One meter position in an outdoor cabinet has a lever that carries current round the meter, and its moulded base needs a firm seat 20 mm in front of the cabinet's back. From the meter's axis, the base's main plate covers 208 x 108 mm and is held by 4.8 mm tapping screws at x = ±78, y = ±44 mm; two meter rests stand on the same seat, screwed at x = ±72, y = ±65, and bring down a meter's 445 N at x = ±82. The lever is pulled outward with up to 100 N, 165 mm below the axis and 96.5 mm to its right. Screw points reach 8 mm behind the seat and must not pierce the back, which offers 5 mm pegs at x = ±107.5, y = ±46 between bay walls at x = ±122.5; 2,000 a year.

Two loads act near the sides of this seat, the meter's push and the lever's pull, so that is where the legs belong. The part is a low, wide hat in 1.5 mm galvanised steel. With one per cabinet it is laser cut and folded, without a tool of its own.

The legs stand at x = ±95.5. The meter rests bear 13.5 mm inside them, and the lever pulls almost in line with the right-hand leg, so little of either load bends the wide deck.

A deck 20 mm high leaves the screw points 12 mm from the cabinet's back, which stays whole and rainproof. It is 180 mm long, enough to run 25 mm past the outermost screws.

The feet turn outward to x = ±115.5, in reach of welding electrodes from the front and 7 mm short of the bay walls. Four 5.4 mm holes locate them on the pegs, and eight 3.8 mm pilot holes take the screws.

CAD program (CadQuery, mm):

```python
"""Bypass bridge."""

import cadquery as cq

SHEET = 1.5
BEND = 2
HALF = SHEET / 2
PILOT = 3.8
PEG_HOLE = 5.4
BYPASS_BRIDGE_H, BYPASS_BRIDGE_L, BYPASS_PEGS = 20, 180, [(x, y) for x in (-107.5, 107.5) for y in (-46, 46)]
WING_SCREW = (72, 65)
WING_SCREWS = [(a * WING_SCREW[0], b * WING_SCREW[1]) for a in (-1, 1) for b in (-1, 1)]
BYPASS_SCREWS = [(x, y) for x in (-78, 78) for y in (-44, 44)]


def hat(rise, length, pegs):
    """A bridge on two feet, located by pegs of the back."""
    leg, toe = pegs[-1][0] - 12, pegs[-1][0] + 8
    right = [
        (leg - HALF, rise - SHEET),
        (leg - HALF, 0),
        (toe, 0),
        (toe, SHEET),
        (leg + HALF, SHEET),
        (leg + HALF, rise),
    ]
    left = [(-x, z) for x, z in reversed(right)]
    return (
        cq.Workplane("XZ")
        .polyline(right + left)
        .close()
        .extrude(length / 2, both=True)
        # inside of the bends, then outside
        .edges("|Y exc (<X or >X or <Z or >Z)")
        .fillet(BEND)
        .edges("(|Y and (<Z or >Z)) exc (<X or >X)")
        .fillet(BEND + SHEET)
        .copyWorkplane(cq.Workplane("XY", origin=(0, 0, rise)))
        .pushPoints(pegs)
        .hole(PEG_HOLE)
    )


bridge = (
    hat(BYPASS_BRIDGE_H, BYPASS_BRIDGE_L, BYPASS_PEGS)
    .copyWorkplane(cq.Workplane("XY", origin=(0, 0, BYPASS_BRIDGE_H)))
    .pushPoints(BYPASS_SCREWS + WING_SCREWS)
    .hole(PILOT)
)

result = bridge
```
